At each end of a linear slide, a steel sealing band 50 mm wide and 0.1 mm thick has to be held against a pull of 10 to 15 N. We need the piece that presses it down, 3,000 a year.

The band lies on a flat aluminium seat that runs at least 10 mm inward from the end block's face. Two M3 threads, 7.5 mm deep, stand 5 mm from that face and 15.5 mm either side of the centre line. Their M3 × 8 button-head screws pass through open slots in the band. The carriage's cover, its rim 2.4 mm above the band, comes to 16.5 mm from the block's face before it touches the stop. The band is reset now and then, in a dry workshop.

A flat bar is enough, so it is laser-cut from 304 sheet and tumbled; nothing needs bending or coating.

It measures 10 × 50 mm, the full width of the band and the full length of the shortest seat, so the corners of the band can't lift. At 1.21 mm thick it stays below the cover's rim and 6.5 mm short of it along the travel. The screws keep 8 − 1.21 − 0.1 = 6.7 mm of thread, within the 7.5 mm available.

Two 3.4 mm holes, 31 mm apart, pass the M3 screws. The band is gripped on both faces, so holding 15 N at a friction of 0.15 takes 15 / (2 × 0.15) = 50 N of pressure, which two M3 screws give easily. The corners have a 1 mm radius, since hands come near them when the band is reset.

CAD program (build123d, mm):

```python
"""Strip clamp, which holds the sealing band.

The origin is midway between the screws, 5 mm inward from the end block's face.
X runs along the travel, and the underside, which lies on the band, is z = 0.
"""

from build123d import *

CLEAR = {2: 2.2, 2.5: 2.9, 3: 3.4, 4: 4.5, 5: 5.5}  # clearance drills
STRIP_W = 50
CLAMP_L, CLAMP_T, CLAMP_R, CLAMP_SCREW_Y = 10, 1.21, 1, 15.5

with BuildPart() as clamp:
    with BuildSketch():
        RectangleRounded(CLAMP_L, STRIP_W, CLAMP_R)
        with Locations((0, -CLAMP_SCREW_Y), (0, CLAMP_SCREW_Y)):
            Circle(CLEAR[3] / 2, mode=Mode.SUBTRACT)
    extrude(amount=CLAMP_T)

result = clamp.part
```
